We hang a round sensor beside the anodised aluminium cap of an ocean float, without drilling the cap. You have the upper of the two plates that do it. x runs from the cap's axis toward the sensor, and z from the cap's top face.

The cap's neck is 138 mm in diameter. A band clamp 12 mm wide, for 570 to 600 mm round, goes about neck and plate with its upper edge at z = 0. A block under your plate has its top at z = -18 and M5 threads at x = 92, y = ±42. The sensor lies level along y, with its axis at x = 178, z = -50, and a 78 mm body. Two straps hold it to the block. They rise 3.3 mm or more above the block's top from x = 118 outward, within 26 mm of the middle.

Pushing down on the sensor with 200 N pulls your plate outward with about 220 N. Sea water; 60 a year.

The plate presses against a hard-anodised neck in salt water, so it should neither scratch the coating nor form a couple with it. Acetal does neither and hardly takes up water. Everything is one outline with two holes, milled from plate.

It is 18 mm thick and fills the height from the block to the cap's top, so the 12 mm band lies fully on it. The back is cut to 69 mm radius, the neck's own, and spreads the band's pull over 104 mm of width.

At the front a round bay of 52 mm radius, centred at x = 157, keeps clear of straps and sensor. It starts at x = 105 on the centreline, and at the straps' outer edges at 112, against their 118. Between neck and bay 36 mm of material remains.

Two horns reach to x = 130, where each is 7.6 mm wide before its corner. The band turns round these corners, so they have a 4 mm radius. Two 5.5 mm holes take the M5 screws.

CAD program (OpenSCAD, mm):

```openscad
// Upper bracket. Here z = 0 is its underside, which lies at z = -18 from the cap's top face.

$fn = 360;

CLEAR_5 = 5.5;
NECK_R = 69;
BRACKET_W = 104;
BRACKET_T = 18;
HORN_X = 130;
HORN_R = 4;
BAY_X = 157;
BAY_R = 52;
BRACKET_SCREWS = [[92, -42], [92, 42]];
eps = 0.01;

module outline() {
    hull() {
        translate([0, -BRACKET_W / 2])
            square([HORN_X - HORN_R, BRACKET_W]);
        for (side = [-1, 1])
            translate([HORN_X - HORN_R, side * (BRACKET_W / 2 - HORN_R)])
                circle(HORN_R);
    }
}

module plate() {
    difference() {
        linear_extrude(BRACKET_T)
            difference() {
                outline();
                circle(NECK_R);
                translate([BAY_X, 0])
                    circle(BAY_R);
            }
        for (p = BRACKET_SCREWS)
            translate([p[0], p[1], -eps])
                cylinder(h = BRACKET_T + 2 * eps, d = CLEAR_5);
    }
}

plate();
```
